One of a toy quadcopter's lifting propellers, turning anticlockwise seen from above. Heights in mm from the shoulder of its drive adapter, upward.

- 46 g of thrust at 6,100 rpm, from no more than 5.5 mN m.
- Adapter: round end, 4.0 across with two flats 3.2 apart, from 0 to 6.1, with a pilot hole in its top for a 1.4 x 6 screw (head 2.7 across, 1.16 high).
- A fixed guard round the outside comes in to radius 72.2 at its ends.
- A motor cap, 11.6 from the axis, reaches up to −1.0.
- The next rotor's axis is 158 away.
- Blades hit furniture and fingers: they should bend, and have no sharp edges.
- The customer changes it with a small screwdriver.
- 200,000 a year.

Thrust for little torque asks for the largest disc that fits. At 135 mm diameter the tip stays 4.7 mm inside the 72.2 mm limit, and a thrust coefficient of about 0.11 gives 0.11 x 1.2 x 101.7² x 0.135⁴ = 0.45 N, or 46 g.

Polypropylene bends in a collision. The propeller is moulded from a gate on the hub, so both blades fill alike and stay in balance. The blades twist from 19° near the hub to about 11° at the tip, and thin from 1.6 to 0.9 mm. Their edges are 0.6 mm thick and the tips are rounded.

The blades sit high on the hub. Their lowest point is about 3 mm above the motor cap, which leaves room to flex. The socket is 0.1 mm larger than the adapter's end, so the flats drive and the screw only holds. Its head is sunk in the hub, over a 1.2 mm floor.

The toy's clockwise propellers fit the same adapter, and without a mark nothing would tell this one from them. On the wrong rotor it pushes down, and the toy flips at take-off. So both blades carry a raised letter A on top near the hub, 3 mm high and 0.2 mm proud. The letter shows a wrong fit but can't prevent it.

The clockwise propeller's designer is asked for a B of the same size in the same place. The upper shell's designer is asked for letters of that size on top of the arms, beside the rotors: A at the front right and rear left, B at the front left and rear right. The pods' covers can't carry them, as all four come from one mould.

The model, in CadQuery:

```python
"""Propeller CCW. The adapter's shoulder, from which the brief counts heights, is at z = 21.4; the hub begins 0.1 above it."""

import math
import cadquery as cq

DRAFT = 0.7
LEAD_IN = 0.3
CLEAR_D = 1.7
WELL_D = 3.1
WELL_FLOOR = 1.2
DRIVE_D, DRIVE_FLATS, DRIVE_BOTTOM, DRIVE_TOP = 4, 3.2, 21.5, 27.5  # the adapter's end, with two flats
PROP_R, PROP_HUB_D, PROP_NECK_D, PROP_HUB_BOTTOM, PROP_TOP, BLADE_Z = 67.5, 8, 5.9, 26.6, 31, 29
BLADE = [(2, 3.7, 13.9, 19, 1.6), (14, 4.3, 12.5, 19, 1.4), (28, 4.6, 10.6, 18, 1.2), (42, 4.8, 8.7, 15.5, 1.1),
         (55, 5, 6.9, 13, 1), (PROP_R + 1, 5.2, 5.1, 11, 0.9)]  # radius, leading edge, trailing edge, pitch angle, thickness
BLADE_CAMBER, BLADE_LAND, BLADE_CORNER, TIP_R = 0.05, 0.6, 14, 2.5
LETTER_AT, LETTER_PROUD = (9, -2), 0.2  # the letter's middle on the blade, and its height over the blade's top


def lean(height, angle=DRAFT):
    """What a drafted wall gains over its height."""
    return abs(height) * math.tan(math.radians(angle))


def turned(*profile):
    """A round feature from its (radius, z) outline."""
    return cq.Workplane("XZ").polyline(profile).close().revolve(360, (0, 0), (0, 1))


def hole(d, mouth, end, edge):
    """A cored hole with a lead-in at its mouth."""
    way = math.copysign(edge, end - mouth)
    return turned((0, mouth), (d / 2 + edge, mouth), (d / 2, mouth + way), (d / 2, end), (0, end))


def drive_end(play):
    """The adapter's end with its two flats, or with play the socket for it."""
    root = DRIVE_BOTTOM - 0.2
    height = DRIVE_TOP - root
    r, gain = (DRIVE_D + play) / 2, lean(height)
    post = turned((0, DRIVE_TOP), (r - LEAD_IN, DRIVE_TOP), (r, DRIVE_TOP - LEAD_IN), (r + gain, root), (0, root))
    flats = (
        cq.Workplane("XY", origin=(0, 0, root))
        .rect(2 * DRIVE_D + 2 * gain, DRIVE_FLATS + play + 2 * gain)
        .extrude(height, taper=DRAFT)
    )
    return post.intersect(flats)


def camber_line(row, hand, lift=0):
    """Leading edge, middle and trailing edge of a blade's section; with lift, of its upper (1) or lower (-1) face."""
    radius, lead, trail, pitch, thick = row
    slope, middle, arch = math.tan(math.radians(pitch)), (lead - trail) / 2, 4 * BLADE_CAMBER / (lead + trail)
    return [cq.Vector(radius, hand * y, BLADE_Z + y * slope + arch * y * (2 * middle - y) + lift * t / 2 * math.hypot(1, slope))
            for y, t in ((lead, BLADE_LAND), (middle, thick), (-trail, BLADE_LAND))]


hand = 1

sections = []
for row in BLADE:
    upper, lower = camber_line(row, hand, 1), camber_line(row, hand, -1)
    sections.append(cq.Wire.assembleEdges([
        cq.Edge.makeThreePointArc(*upper), cq.Edge.makeLine(upper[2], lower[2]),
        cq.Edge.makeThreePointArc(*lower[::-1]), cq.Edge.makeLine(lower[0], upper[0])]))
corner = BLADE[1][2]

# the root's slanted trailing edge and the rounded tip
tip = math.sqrt(PROP_R ** 2 - (BLADE[-1][1] - TIP_R / 2) ** 2)
outline = [(0, 8), (0, -1), (2.5, -2.5), (BLADE_CORNER + 3.5, -corner - 3), (tip, -corner), (tip, 8)]
plan = cq.Workplane("XY").polyline([(x, hand * y) for x, y in outline]).close().extrude(2 * BLADE_Z)
for y in (BLADE[-1][1], -BLADE[-1][2] - 0.3):
    notch = cq.Workplane("XY").center(tip, hand * y).rect(2 * TIP_R, 2 * TIP_R - 0.6).extrude(2 * BLADE_Z)
    rounding = (
        cq.Workplane("XY")
        .center(tip - TIP_R - 0.05, hand * (y - math.copysign(TIP_R - 0.3, y)))
        .circle(TIP_R)
        .extrude(2 * BLADE_Z)
    )
    plan = plan.cut(notch).union(rounding)
blade = cq.Workplane(obj=cq.Solid.makeLoft(sections)).intersect(plan)

# an A, 3 mm high, that follows the blade's top; the clockwise propeller is to get a B
letter = (
    cq.Workplane("XY", origin=(*LETTER_AT, 0))
    .polyline([(-1.5, -1.5), (-0.95, -1.5), (-0.63, -0.7), (0.63, -0.7), (0.95, -1.5), (1.5, -1.5), (0.3, 1.5), (-0.3, 1.5)])
    .close()
    .polyline([(-0.43, -0.2), (0.43, -0.2), (0, 0.875)])
    .close()
    .extrude(2 * BLADE_Z)
    .intersect(blade.translate((0, 0, LETTER_PROUD)))
)

prop = turned(
    (0, DRIVE_BOTTOM), (PROP_NECK_D / 2, DRIVE_BOTTOM), (PROP_NECK_D / 2 + 0.1, PROP_HUB_BOTTOM - 0.8), (PROP_HUB_D / 2 - 0.05, PROP_HUB_BOTTOM),
    (PROP_HUB_D / 2, BLADE_Z), (PROP_HUB_D / 2 - 0.05, PROP_TOP - 0.3), (PROP_HUB_D / 2 - 0.35, PROP_TOP), (0, PROP_TOP))
for feature in (blade, letter):
    for angle in (0, 180):
        prop = prop.union(feature.rotate((0, 0, 0), (0, 0, 1), angle))

result = (
    prop.cut(drive_end(0.1))
    .cut(hole(DRIVE_FLATS + 0.2, DRIVE_BOTTOM, DRIVE_BOTTOM + 0.6, 0.55))
    .cut(hole(WELL_D - 0.1, PROP_TOP, DRIVE_TOP + WELL_FLOOR, 0.2))
    .cut(hole(CLEAR_D, DRIVE_TOP + WELL_FLOOR, DRIVE_TOP, 0.2))
)
```
